This is the driven half of a two-row track sprocket. It takes the torque from a hexagon bar and carries the other half. Datum: the middle of this half's tooth row, outward positive.

- Bar: 12 mm across flats, full section from −3.4 to +17.9 mm.
- Track: round barrels of 3.6 mm at 8 mm pitch, 20 to a turn, on a 25.57 mm radius. Their windows are 2.7 mm wide, and links may arrive up to 0.9 mm aside.
- Track horns sweep in to 16.3 mm from the axis, between +3.5 and +16.5 mm.
- Other half: its inner face lies at +19 mm, with four sockets, 5.2 mm wide and 2 mm deep, on a 13 mm radius. They are collars that stand inward from that face, so their floors lie at +19 mm too. Each has a 2.6 mm hole through a 2 mm floor and lines up with a tooth.

Torque is 0.35 N m at stall, and all of it may pass to the other half. Indoor grit. 4,000 a year.

Teeth, hexagon and supports come out of one mould in ABS, with no machining. The disc is 2 mm thick, which leaves 0.35 mm each side in the window. Over its last 1.5 mm each tooth narrows to 0.8 mm, so it still enters with the link 0.95 mm aside. The seats have a 2 mm radius for barrels of 1.8 mm.

The hexagon hub is 8 mm long, with 0.2 mm of play at its tight end. Four posts reach 18 mm to the other half. Their outsides lie 15.7 mm from the axis, inside the horns' sweep. At full torque each carries 350 / 13 / 4 = 7 N, about 8 MPa at its root.

The posts are hollow from below, since solid ones would sink, and have 1.8 mm pilots for tapping screws. Ribs of 1.2 mm tie them to the hub. A low ring stiffens the disc behind the teeth.

CAD program (CadQuery, mm):

```python
"""Inner sprocket half. Its hexagon takes the torque from the coupling; four posts carry the outer half.

z points outward from the disc's outer face, which lies 1 mm outward of the middle of the tooth row.
"""

import cadquery as cq
from math import cos, pi, radians, sin, tan

PITCH = 8
KNUCKLE_R = 1.8
TOOTH_ROWS = (13.5, 33.5)
DRAFT = 1
TEETH = 20
PITCH_R = PITCH / 2 / sin(pi / TEETH)
TRACK_X = 86.5  # inner edge of a track
DISC_D, DISC_T, SEAT_R, FLANK_ANGLE = 53, 2, KNUCKLE_R + 0.2, 22
RELIEF_W, RELIEF_H = 0.6, 1.5  # each side of a tooth tapers to its tip, and draws a link that is pushed aside into line
DISC_XS = [TRACK_X + row - DISC_T / 2 for row in TOOTH_ROWS]  # inner faces of the two rows
DISC_GAP = DISC_XS[1] - DISC_XS[0] - DISC_T
DRUM_D, DRUM_H, LIGHTENING_R, LIGHTENING_D = 46, 2, 15, 10
POSTS = 4
POST_R = 13
POST_D = 5
POST_PILOT = 1.8
POST_PILOT_L = 8.5
POST_CORE = 2.8
HEX_HUB_L = 8
MOULD_PLAY = 0.2
COUPLING_AF = 12
WALL = 1.5
ROOT_R = 0.4


def polar(radius, angle):
    return radius * cos(radians(angle)), radius * sin(radians(angle))


def lean(height):
    """What a moulded wall of that height moves by its draft."""
    return height * tan(radians(0.8 * DRAFT))


def roots(moulding, z):
    """The sharp edges at which walls, ribs and posts rise from the web whose face lies at z."""
    rising = moulding.faces().filter(lambda face: abs(face.BoundingBox().zmin - z) < 0.01 and face.Center().z > z + ROOT_R)
    return rising.edges().filter(lambda edge: abs(edge.Center().z - z) < 0.01)


def toothed_disc():
    """One row of teeth with its stiffening drum on +z: a round seat for each barrel, straight flanks up to the tip circle, and tips relieved on both sides."""
    tip, full = DISC_D / 2, DISC_D / 2 - RELIEF_H
    lip_x, lip_y = polar(SEAT_R, 90 + FLANK_ANGLE)
    flank_x, flank_y = polar(3 * SEAT_R, FLANK_ANGLE)
    gap = (
        cq.Workplane("XY")
        .moveTo(lip_x, -lip_y)
        .lineTo(lip_x + flank_x, -lip_y - flank_y)
        .lineTo(lip_x + flank_x, lip_y + flank_y)
        .lineTo(lip_x, lip_y)
        .threePointArc((-SEAT_R, 0), (lip_x, -lip_y))
        .close()
        .extrude(-DISC_T)
        .val()
    )
    gaps = (
        cq.Workplane("XY")
        .polarArray(PITCH_R, 180 / TEETH, 360, TEETH)
        .eachpoint(lambda loc: gap.moved(loc), True)
    )
    lightening = (
        cq.Workplane("XY")
        .polarArray(LIGHTENING_R, 180 / POSTS, 360, POSTS)
        .circle(LIGHTENING_D / 2)
        .extrude(-DISC_T)
    )
    inset = DRUM_H / tan(radians(85))
    drum = (
        cq.Workplane("XZ")
        .polyline([
            (DRUM_D / 2 - WALL, 0),
            (DRUM_D / 2, 0),
            (DRUM_D / 2 - inset, DRUM_H),
            (DRUM_D / 2 - WALL + inset, DRUM_H),
        ])
        .close()
        .revolve(360, (0, 0), (0, 1))
    )
    disc = (
        cq.Workplane("XZ")
        .polyline([(0, 0), (0, -DISC_T), (full, -DISC_T), (tip, RELIEF_W - DISC_T), (tip, -RELIEF_W), (full, 0)])
        .close()
        .revolve(360, (0, 0), (0, 1))
        .cut(gaps)
        .cut(lightening)
        .union(drum)
    )
    return roots(disc, 0).fillet(ROOT_R)


def at_posts(shape):
    return cq.Workplane("XY").polarArray(POST_R, 0, 360, POSTS).eachpoint(lambda loc: shape.moved(loc), True)


core_l = DISC_T + DISC_GAP - POST_PILOT_L
hub = (
    cq.Workplane("XY")
    .polygon(6, 2 * (COUPLING_AF / 2 + WALL + 0.3) / cos(pi / 6))
    .extrude(HEX_HUB_L - DISC_T, taper=DRAFT)
)
ribs = (
    cq.Workplane("XY")
    .polarArray((POST_R + COUPLING_AF / 2) / 2, 0, 360, POSTS)
    .rect(POST_R - COUPLING_AF / 2, 0.6 * DISC_T)
    .extrude(HEX_HUB_L - DISC_T - 1, taper=DRAFT)
)
post = cq.Solid.makeCone(POST_D / 2 + lean(DISC_GAP), POST_D / 2, DISC_GAP)
half = toothed_disc().union(hub).union(ribs).union(at_posts(post))
half = roots(half, 0).fillet(ROOT_R)

core = cq.Solid.makeCone(POST_CORE / 2 + lean(core_l), POST_CORE / 2, core_l, cq.Vector(0, 0, -DISC_T))
pilot = cq.Solid.makeCone(
    POST_PILOT / 2 - lean(POST_PILOT_L) / 2,
    POST_PILOT / 2 + lean(POST_PILOT_L) / 2,
    POST_PILOT_L,
    cq.Vector(0, 0, DISC_GAP - POST_PILOT_L),
)
socket = (
    cq.Workplane("XY", origin=(0, 0, -DISC_T))
    .polygon(6, (COUPLING_AF + MOULD_PLAY + 2 * lean(HEX_HUB_L)) / cos(pi / 6))
    .extrude(HEX_HUB_L, taper=0.8 * DRAFT)
)

result = half.cut(at_posts(core)).cut(at_posts(pilot)).cut(socket)
```
